The body is both cylinder and foot of a hand-carried pneumatic swing clamp. Heights run up the rod axis from the base.

- Fixture: four M6 screws from above or M8 from below, on 40 x 20 mm; or two M8 cross bolts, 40 apart, at 32.
- One face: two M5 air ports, 7 kg/cm², and C-slots for two 4 mm switches that read a magnet in the piston.
- Bore 25 H8, ending at 74. Piston seal and wear band sweep 19.4 to 54.1.
- O-rings, entering from below, seal at 10.3 to 12.3 and 65 to 67.
- End cap: M27 x 1 up to 5.3; its 25.6 neck ends at 9.35 on a cone 30 degrees from the axis.
- Rod gland: 24.96 across, slid in from below, stands in the bore from 60 to 74 and carries the upper O-ring.
- M4 lock screws from one side at 7 and 70, for cap and gland.
- A 14 mm rod leaves at the top through a press-in wiper, 18 x 3.
- Room: 65 x 40 x 82 mm; the arm's underside comes down to 82.
- 2,000 a year; coolant and spatter.

Two undercut slots over the full height decide the process: an extrusion die brings them for nothing, and 2,000 a year pays for it. 6061-T6 keeps the block light. It is sawn, milled and bored, then honed to 25.04, because anodising closes the bore again.

The block is 55 x 35 x 78. The bore sits 19 mm from the slotted face and 16 from the rear. Centred, the M27 thread would cut into the slots. As placed, 2.1 mm of wall remains behind them along the bore, 1.5 at the port reliefs and 1.1 at the thread.

Each port reaches the bore through a 2 mm drilling into a 26.2 relief with 20 degree ramps, so entering O-rings meet no sharp edge. The reliefs span 13.6 to 19.4 and 58.6 to 64.4, between the static seals and the piston's sweep.

The cross holes run through the upright ones, so cross bolts and M6 screws from above can't be used together.

The model, in build123d:

```python
"""Body."""

import math
from build123d import *

BORE = 25  # H8 when coated
BODY_W = 55
BODY_D = 35
BODY_H = 78
FRONT_X = -19  # the port face
REAR_X = FRONT_X + BODY_D
MIDDLE_X = FRONT_X + BODY_D / 2
CORNER = 0.5
EDGE = 0.3  # broken edges and small lead-ins
SLOT_PITCH = 7.2  # two undercut slots for 4 mm cylinder switches
SLOT_YS = (SLOT_PITCH / 2, -SLOT_PITCH / 2)
SLOT_MOUTH = 3.2
SLOT_LIP = 1  # leaves behind it the 4.2 round of the C-slot that these switches are made for
SLOT_W = 4.4
SLOT_DEPTH = 4.5
SLOT_R = 0.4
BOLT_PITCH_X = 20
BOLT_PITCH_Y = 40
BOLT_D = 6.5  # for M6 socket screws, ISO 4762
BOLT_HEAD_D = 11
BOLT_HEAD_DEPTH = 7
BOLT_SINK_D = 11.4
FOOT_THREAD = 8  # M8 from below
FOOT_THREAD_DEPTH = 20
FOOT_CORE_D = 6.8
FOOT_CORE_DEPTH = 24
CROSS_D = 8.5  # for M8 bolts through the port face
CROSS_Z = 32
CROSS_YS = (-BOLT_PITCH_Y / 2, BOLT_PITCH_Y / 2)
CROSS_SINK_D = 9
PORT_THREAD = 5  # M5 x 0.8 air ports, ISO 16030
PORT_Y = 11
PORT_FROM_END = 16.5
PORT_ZS = (PORT_FROM_END, BODY_H - PORT_FROM_END)  # release, clamp
PORT_SINK_D = 5.3
PORT_THREAD_DEPTH = 6
PORT_CORE_D = 4.2
PORT_CORE_DEPTH = 8
ORIFICE_D = 2
ORIFICE_DEPTH = 16
WIPER_D = 18
WIPER_DEPTH = 3
BORE_BARE = BORE + 0.04  # honed so, before the anodising closes it by 0.025
CEILING_Z = 74  # end of the bore
PORT_RELIEF_D = 26.2  # each port opens into a relief, so that no seal touches its edge on the way in
PORT_RELIEF_W = 2.6
SEAL_LEAD_ANGLE = 20  # ISO 3601-2
ROD_HOLE_D = 14.5
CAP_THREAD = 27  # M27 x 1
FINE_PITCH = 1
CAP_SINK_D = 27.3
CAP_TAP_DEPTH = 7
CAP_CORE_D = CAP_THREAD - FINE_PITCH
SEAT_Z = 9  # the cone that leads the seals in and seats the cap starts here
LEAD_ANGLE = 30
LOCK_THREAD = 4  # M4 set screws from the far side, for cap and gland
CAP_LOCK_Z = 7
GLAND_LOCK_Z = 70
LOCK_ZS = (CAP_LOCK_Z, GLAND_LOCK_Z)
LOCK_CLEAR_D = 4.5
LOCK_CLEAR_DEPTH = 6
DRILL_POINT = 118
UP = (Align.CENTER, Align.CENTER, Align.MIN)
BOLTS = [(MIDDLE_X + i * BOLT_PITCH_X / 2, j * BOLT_PITCH_Y / 2) for i, j in ((-1, -1), (1, -1), (1, 1), (-1, 1))]


def point(d):
    """Height of a twist drill's point."""
    return d / 2 / math.tan(math.radians(DRILL_POINT / 2))


def lead(step, angle=LEAD_ANGLE):
    """Length of a lead-in cone over a radial step."""
    return step / math.tan(math.radians(angle))


def seat_z(d):
    """Height at which the cap's cone seat has the diameter d."""
    return SEAT_Z + lead((CAP_CORE_D - d) / 2)


def port_relief(z):
    """The (diameter, z) corners of the relief in the bore at a port."""
    half, ramp = PORT_RELIEF_W / 2, lead((PORT_RELIEF_D - BORE_BARE) / 2, SEAL_LEAD_ANGLE)
    return (BORE_BARE, z - half - ramp), (PORT_RELIEF_D, z - half), (PORT_RELIEF_D, z + half), (BORE_BARE, z + half + ramp)


def half_section(*corners):
    """Half the section of a round piece or hole, from (diameter, z) corners."""
    with BuildSketch(Plane.XZ, mode=Mode.PRIVATE) as half:
        with BuildLine():
            Polyline(*[(d / 2, z) for d, z in corners], close=True)
        make_face()
    return half.sketch


def drilled(*corners):
    """The room of a drilled hole along +z from its mouth: (diameter, depth) corners, ending in the drill's point."""
    d, depth = corners[-1]
    with BuildPart(mode=Mode.PRIVATE) as hole:
        revolve(half_section((0, corners[0][1]), *corners, (0, depth + point(d))), Axis.Z)
    return hole.part


def sunk(d, sink_d):
    """The corners of a 90 degree countersink at a hole's mouth."""
    return (sink_d, 0), (d, (sink_d - d) / 2)


def block_outline():
    """The body's outline without its slots, anticlockwise from the near corner of the port face."""
    side = BODY_W / 2
    return [(FRONT_X, CORNER - side), (FRONT_X + CORNER, -side), (REAR_X - CORNER, -side), (REAR_X, CORNER - side),
            (REAR_X, side - CORNER), (REAR_X - CORNER, side), (FRONT_X + CORNER, side), (FRONT_X, side - CORNER)]


port = drilled(*sunk(PORT_THREAD, PORT_SINK_D), (PORT_THREAD, PORT_THREAD_DEPTH), (PORT_CORE_D, PORT_THREAD_DEPTH), (PORT_CORE_D, PORT_CORE_DEPTH))
orifice = drilled((ORIFICE_D, 0), (ORIFICE_D, ORIFICE_DEPTH))
foot = drilled(*sunk(FOOT_THREAD, FOOT_THREAD + 2 * EDGE), (FOOT_THREAD, FOOT_THREAD_DEPTH), (FOOT_CORE_D, FOOT_THREAD_DEPTH), (FOOT_CORE_D, FOOT_CORE_DEPTH))
lock = drilled((LOCK_CLEAR_D, 0), (LOCK_CLEAR_D, LOCK_CLEAR_DEPTH))
front = Plane(origin=(FRONT_X, 0, 0), x_dir=(0, 1, 0), z_dir=(1, 0, 0))
rear = Plane(origin=(REAR_X, 0, 0), x_dir=(0, -1, 0), z_dir=(-1, 0, 0))
with BuildPart() as body:
    with BuildSketch():
        Polygon(*block_outline(), align=None)
    extrude(amount=BODY_H)
    chamfer(body.edges().filter_by(Plane.XY), EDGE)
    # Switch slots, which the extrusion brings with it
    with BuildSketch():
        with Locations(*[(FRONT_X, y) for y in SLOT_YS]):
            Rectangle(SLOT_DEPTH, SLOT_MOUTH, align=(Align.MIN, Align.CENTER))
            with Locations((SLOT_LIP, 0)):
                RectangleRounded(SLOT_DEPTH - SLOT_LIP, SLOT_W, SLOT_R, align=(Align.MIN, Align.CENTER))
    extrude(amount=BODY_H, mode=Mode.SUBTRACT)
    # Cap thread, cone seat, bore with its two reliefs, rod hole and wiper recess
    revolve(half_section(
        (0, 0), *sunk(CAP_THREAD, CAP_SINK_D), (CAP_THREAD, CAP_TAP_DEPTH), (CAP_CORE_D, CAP_TAP_DEPTH), (CAP_CORE_D, SEAT_Z),
        (BORE_BARE, seat_z(BORE_BARE)), *port_relief(PORT_ZS[0]), *port_relief(PORT_ZS[1]), (BORE_BARE, CEILING_Z),
        (ROD_HOLE_D, CEILING_Z), (ROD_HOLE_D, BODY_H - WIPER_DEPTH), (WIPER_D, BODY_H - WIPER_DEPTH),
        (WIPER_D, BODY_H - EDGE), (WIPER_D + 2 * EDGE, BODY_H), (0, BODY_H)), Axis.Z, mode=Mode.SUBTRACT)
    # Upright mounting holes: counterbored from above, tapped from below
    with Locations(*[(x, y, BODY_H) for x, y in BOLTS]):
        CounterBoreHole(BOLT_D / 2, BOLT_HEAD_D / 2, BOLT_HEAD_DEPTH)
        CounterSinkHole(BOLT_HEAD_D / 2, BOLT_SINK_D / 2, BOLT_HEAD_DEPTH / 2, 90)
    with Locations(*BOLTS):
        add(foot, mode=Mode.SUBTRACT)
    # Cross mounting holes, countersunk at both faces
    for face in (front, rear):
        with Locations(*[face * Pos(y, CROSS_Z) * Rot(180, 0, 0) for y in CROSS_YS]):
            CounterSinkHole(CROSS_D / 2, CROSS_SINK_D / 2, BODY_D / 2, 90)
    # Air ports and their drillings into the reliefs
    with Locations(*[front * Pos(PORT_Y, z) for z in PORT_ZS]):
        add([port, orifice], mode=Mode.SUBTRACT)
    # Holes for the lock screws, both outside the sealed length of the bore
    with Locations(*[Plane(origin=(0, BODY_W / 2, z), z_dir=(0, -1, 0)) for z in LOCK_ZS]):
        add(lock, mode=Mode.SUBTRACT)
        Cylinder(LOCK_THREAD / 2, BODY_W / 2, align=UP, mode=Mode.SUBTRACT)

result = body.part
```
